Please close the top of a spindle housing. Heights are from the housing's top face.

The housing is 110 mm in diameter with a 72 mm bore, and has six M6 threads on a radius of 44. In the bore, a pressure plate offers a shoulder at -5, outside a diameter of 62; it pushes up with 1.2 kN, the measured test load with its preload. A ring on that plate, just under 62, rises to +1.7. Above it sits a roller bearing, 62 x 14, from +2 to +16, with 0.9 kN of radial load. Over the bearing, a shaft seal of 55 x 7 keeps out rain on a 42 mm collar. A turning cover begins at +27. Beside it, the nut of a switch reaches in to a radius of 54 and down to +23.5. 200 a year.

The cap does three jobs on one axis: it backs the pressure plate, seats the bearing and holds the seal. That makes it a turned part, with the bores concentric to the spigot. Loads are small, 1.2 kN over six screws is 200 N each, so aluminium 6061-T6 will do, and it needs no paint.

The spigot is 71.96 mm in the 72 bore and reaches down to -5, where its end meets the plate. The 62 mm bore runs on to a shoulder at +16 for the bearing. A 52 mm neck 2 mm long separates it from the 55 mm seal seat, which ends at the top, +25. That leaves 2 mm to the turning cover.

Six 6.6 mm holes have counterbores 10 deep, so the screw heads stay below the top. Between them and the bearing bore 7.5 mm of wall remain. The outer top edge has a 9 mm chamfer, which clears the switch's nut.

The model, in CadQuery:

```python
"""Housing cap. The housing's top face is at z = 55."""

from math import hypot
import cadquery as cq

CLEAR = {3: 3.4, 4: 4.5, 5: 5.5, 6: 6.6, 8: 9, 10: 11}
SLIP = 0.04  # clearance of the spigot in the housing's bore, taken off the spigot's diameter
HOUSING_D = 110
HOUSING_H = 55
HOUSING_TOP = 80
CAP_BOLT_R = 44
CAP_SINK = 10
BEARING_D, BEARING_W, SEAL_D, SEAL_W, LIP_D = 62, 14, 55, 7, 52
LOWER_ROLLER_Z = -20
BEARING_GAP = 4
CELL_H = 16
CELL_ROOM = 72
ANGULAR_Z = LOWER_ROLLER_Z + BEARING_W + BEARING_GAP
CELL_Z = ANGULAR_Z + 2 * BEARING_W
PRESSURE_Z, PRESSURE_T, PRESSURE_RING = CELL_Z + CELL_H, 8, 7
UPPER_ROLLER_Z = PRESSURE_Z + PRESSURE_T + PRESSURE_RING
COLLAR_Z = UPPER_ROLLER_Z + BEARING_W


def chamfered(profile):
    """The corners of a turned profile; a third number is that corner's chamfer."""
    points = []
    for before, here, after in zip(profile[-1:] + profile, profile, profile[1:] + profile[:1]):
        if len(here) == 2:
            points.append(here)
            continue
        for other in (before, after):
            part = here[2] / hypot(other[0] - here[0], other[1] - here[1])
            points.append((here[0] + (other[0] - here[0]) * part, here[1] + (other[1] - here[1]) * part))
    return points


CAP_FOOT = PRESSURE_Z + PRESSURE_T
HOUSING_CAP = [(BEARING_D / 2, CAP_FOOT, 0.5), ((CELL_ROOM - SLIP) / 2, CAP_FOOT, 0.5), ((CELL_ROOM - SLIP) / 2, HOUSING_H), (HOUSING_D / 2, HOUSING_H, 0.5), (HOUSING_D / 2, HOUSING_TOP, 9),
               (SEAL_D / 2, HOUSING_TOP, 0.5), (SEAL_D / 2, HOUSING_TOP - SEAL_W), (LIP_D / 2, HOUSING_TOP - SEAL_W), (LIP_D / 2, COLLAR_Z), (BEARING_D / 2, COLLAR_Z)]

result = (
    cq.Workplane("XZ")
    .polyline(chamfered(HOUSING_CAP))
    .close()
    .revolve(360, (0, 0, 0), (0, 1, 0))
    .faces(">Z")
    .workplane(origin=(0, 0, HOUSING_TOP))
    .polarArray(CAP_BOLT_R, 30, 360, 6)
    .cboreHole(CLEAR[6], 11, CAP_SINK)
)
```
